The last gear in a toy's ring drive turns the ring, works its angle sensor and gives a pawl something to stop it by, at two positions 90 degrees apart. Along its axis from the outer tooth face, it meets a 10-tooth pinion of module 0.4 (shift +0.3, 11.6 mm away, ratio 4.8) at 0 to 4.9 mm; a steel bar, 2.2 x 1.0 mm, with 2.8 mm lugs from 2.5 to 4.5; a sensor from -2.8 to -0.4, its 4 mm bore flatted 1.5 mm off axis; a 5.0 mm bearing from 7.0 to 9.1; and spacers at -4.2 and 16.2. The pawl lies from 2.9 to 5.7 mm, its end face on a radius at 251.4 degrees from the bar's wide axis when stopped, 5.3 to 7.6 mm out; it holds 0.1 N m, and 100,000 gears are needed a year.

One acetal moulding replaces gear, hub, journal and stops, so their angles cannot drift. The ratio gives 48 teeth, made 2.5 mm wide with a shift of -0.3 to suit the pinion.

The bar's slot is 2.12 x 1.0 mm and 6.7 mm long. It is tight on the bar's edges by 0.08 mm, so there is no lash, and at 0.1 N m it bears about 18 MPa. Past the teeth the bore opens to a round of 3.05 mm or more, which clears the lugs while the slot's end stops on them.

Two stop pins, 2.2 mm thick and 1.8 mm long, stand on a 6 mm radius at 262 and 352 degrees. The pawl pushes with 17 N about 1.1 mm from the face, or 18 MPa in bending. The hub carries a flatted 3.95 mm section for the sensor and a 4.8 mm journal. A 0.9 mm web with four holes saves material.

The part in FreeCAD (millimetres):

```python
"""Output gear. Its origin is the teeth's outer face. One stop pin parks the ring level, the other upright. The hub keeps the two spacers at its ends apart, and its flat turns the sensor."""

import math
import FreeCAD as App
import Part
from FreeCAD import Vector

WALL = 0.9
DRAFT = 0.8
SLOPE = math.tan(math.radians(DRAFT))
PLAY, SNUG = 0.2, 0.1           # running fit and sliding fit
TIGHT = 0.08
SLEEVE_X = 11.8
CORE_T = 1
CORE_SEAT_W = 2.2
CORE_LUG_W = 2.8
SLOT_LEAD = 0.3                 # lead-in of the slots that take the core
FLANGE_T = 1.6
MODULE, SHIFT, BACKLASH, PRESSURE_ANGLE = 0.4, 0.3, 0.08, 20
OUTPUT_TEETH = 48
GEAR_X, GEAR_W, GEAR_HUB_D, HUB_PROUD, JOURNAL_D, JOURNAL_L = -6, 2.5, 5.5, 0.3, 4.8, 2.9
FRAME_X = 1
STOP_PIN_D, STOP_PIN_R, STOP_PIN_L, STOP_ANGLE = 2.2, 6, 1.8, 262
SENSOR_BORE = 4
SENSOR_FLAT = 1.5


def polar(radius, angle, z=0):
    return Vector(radius * math.cos(math.radians(angle)), radius * math.sin(math.radians(angle)), z)


HUB_L = FRAME_X - PLAY - GEAR_X
HUB_END = SLEEVE_X - FLANGE_T


def post(d, z0, z1, lean=SLOPE):
    """A round boss or pin with draft: diameter d at z1, growing toward z0."""
    length = abs(z1 - z0)
    return Part.makeCone(d / 2 + length * lean, d / 2, length, Vector(0, 0, z0), Vector(0, 0, z1 - z0))


def gear_outline(teeth, shift):
    """Involute spur teeth, with one tooth centred on +X."""
    alpha, pitch = math.radians(PRESSURE_ANGLE), MODULE * teeth / 2
    base, tip, root = pitch * math.cos(alpha), pitch + MODULE * (0.95 + shift), pitch - MODULE * (1.25 - shift)
    thick = MODULE * (math.pi / 2 + 2 * shift * math.tan(alpha)) - BACKLASH / 2
    involute = lambda a: math.tan(a) - a
    half = lambda r: math.degrees(thick / 2 / pitch + involute(alpha) - involute(math.acos(min(base / r, 1))))
    radii = (root, (max(root, base) + tip) / 2 - 0.1, tip)
    step = 360 / teeth
    edges = []
    for i in range(teeth):
        angle = i * step
        rise = [polar(r, angle - half(r)) for r in radii]
        fall = [polar(r, angle + half(r)) for r in reversed(radii)]
        edges += [
            Part.Arc(*rise).toShape(),
            Part.LineSegment(rise[-1], fall[0]).toShape(),
            Part.Arc(*fall).toShape(),
            Part.Arc(fall[-1], polar(root, angle + step / 2), polar(root, angle + step - half(root))).toShape(),
        ]
    return Part.Face(Part.Wire(edges))


def core_slot(width, thick, z0, z1):
    """The slot for the flat core shaft, which enters at z1."""
    way = math.copysign(1, z1 - z0)
    sections = []
    for z, grow in ((z0, 0), (z1 - way * SLOT_LEAD, 0), (z1, SLOT_LEAD)):
        x, y = (width + grow) / 2, (thick + grow) / 2
        sections.append(Part.makePolygon([Vector(-x, -y, z), Vector(x, -y, z), Vector(x, y, z), Vector(-x, y, z), Vector(-x, -y, z)]))
    return Part.makeLoft(sections, True, True)


def flatted(d, flat):
    """A round section with one flat."""
    x = math.sqrt((d / 2) ** 2 - flat ** 2)
    left, right = Vector(-x, flat, 0), Vector(x, flat, 0)
    return Part.Face(Part.Wire([
        Part.Arc(left, Vector(0, -d / 2, 0), right).toShape(),
        Part.LineSegment(right, left).toShape(),
    ]))


rim, shoulder, start, end = MODULE * OUTPUT_TEETH / 2 - 1.5, HUB_L - 0.3, -HUB_END - GEAR_X, HUB_END - GEAR_X

gear = gear_outline(OUTPUT_TEETH, -SHIFT).extrude(Vector(0, 0, GEAR_W))
gear = gear.cut(post(2 * rim - 0.1, 0, GEAR_W - WALL, 0.03))

sensor_end = flatted(SENSOR_BORE - SNUG / 2, SENSOR_FLAT - 0.02).extrude(Vector(0, 0, start))
sensor_end = sensor_end.makeChamfer(0.15, [e for e in sensor_end.Edges if e.BoundBox.ZMax < start + 0.01])

journal_end = shoulder + JOURNAL_L
journal = Part.makeCylinder(JOURNAL_D / 2, JOURNAL_L, Vector(0, 0, shoulder))
journal_tip = Part.makeCone(JOURNAL_D / 2, JOURNAL_D / 2 - 0.07, end - journal_end, Vector(0, 0, journal_end))

stop_pins = [Part.makeCylinder(STOP_PIN_D / 2, STOP_PIN_L, polar(STOP_PIN_R, angle, GEAR_W))
             for angle in (STOP_ANGLE, STOP_ANGLE + 90)]

gear = gear.multiFuse([
    post(GEAR_HUB_D, GEAR_W, -HUB_PROUD),
    post(GEAR_HUB_D, GEAR_W, shoulder),
    sensor_end,
    journal,
    journal_tip,
] + stop_pins).removeSplitter()

for i in range(4):
    gear = gear.cut(Part.makeCylinder(1.6, GEAR_W, polar(5.2, STOP_ANGLE + 45 + 90 * i)))

gear = gear.cut(post(CORE_LUG_W + 0.25, end, GEAR_W, 0.009))
gear = gear.cut(core_slot(CORE_SEAT_W - TIGHT, CORE_T, start, GEAR_W))

result = gear.removeSplitter()
Part.show(result)
```
